A toothed belt runs in a pocket in the underside of an electric leg's drive case. The pocket needs a lid that keeps fingers and dirt out and comes off for a look at the belt while the leg stays in place.

Positions are from the screw axis, x toward the motor:
- The case's flat underside ends at x = 179 and y = ±55, with 12 mm corners.
- The pocket is 66 mm wide up to x = 64, then 98 mm wide up to x = 168.
- A round foot, 108 mm across and centred on the axis, is bolted to the same face and closes the rest of the pocket.
- Tapped M5 holes lie at (50, ±44) and (174, 0).
- Nothing inside the pocket reaches its mouth.
- The only load is a chance knock. Use is indoors.
- 18 a year.

The lid must lie flat beside a round foot and come off without disturbing it. A flat 6 mm plate of 6061 does this with no bends, and at 18 a year laser cutting needs no tool.

The outline follows the case to x = 179. Toward the foot it ends in an arc of 109 mm diameter, which leaves 0.5 mm all round the 108 mm foot. The two horns beside the arc run back to x = 30, so that the screws at x = 50 have metal on every side.

Three 5.5 mm holes take the M5 screws. The front one leaves only 2.2 mm to the plate's edge, because the case's wall is narrow there. That is enough for a cover that carries no load.

CAD program (FreeCAD, mm):

```python
"""Belt cover. It lies beside the foot cup: the belt is inspected and tensioned with the leg in place, and changed on the bench.

Z runs up the screw axis from the pin in the leg's foot; the case's underside lies at z = 113, and the cover hangs below it."""

import FreeCAD as App
import Part
from FreeCAD import Vector

BREAK = 0.5  # gap round the foot
CLEAR = {3: 3.4, 4: 4.5, 5: 5.5, 6: 6.6, 8: 9, 10: 11, 12: 13.5}  # clearance holes
CUP_D = 108
CASE_BOTTOM = 113
CASE_TOP = 165
CASE_FRONT, CASE_WIDTH, CASE_R = 179, 110, 12
BELT_COVER_T, BELT_COVER_FROM, COVER_HOLES = 6, 30, [(50, 44), (50, -44), (174, 0)]
BELT_COVER_Z = CASE_BOTTOM - BELT_COVER_T

cover = Part.makeBox(
    CASE_FRONT - BELT_COVER_FROM,
    CASE_WIDTH,
    BELT_COVER_T,
    Vector(BELT_COVER_FROM, -CASE_WIDTH / 2, BELT_COVER_Z),
)
front_corners = [
    e
    for e in cover.Edges
    if abs(e.CenterOfMass.x - CASE_FRONT) < 1e-6
    and abs(abs(e.CenterOfMass.y) - CASE_WIDTH / 2) < 1e-6
]
cover = cover.makeFillet(CASE_R, front_corners)

cover = cover.cut(Part.makeCylinder(CUP_D / 2 + BREAK, CASE_TOP))
for x, y in COVER_HOLES:
    cover = cover.cut(Part.makeCylinder(CLEAR[5] / 2, CASE_TOP, Vector(x, y, 0)))

result = cover
Part.show(result)
```
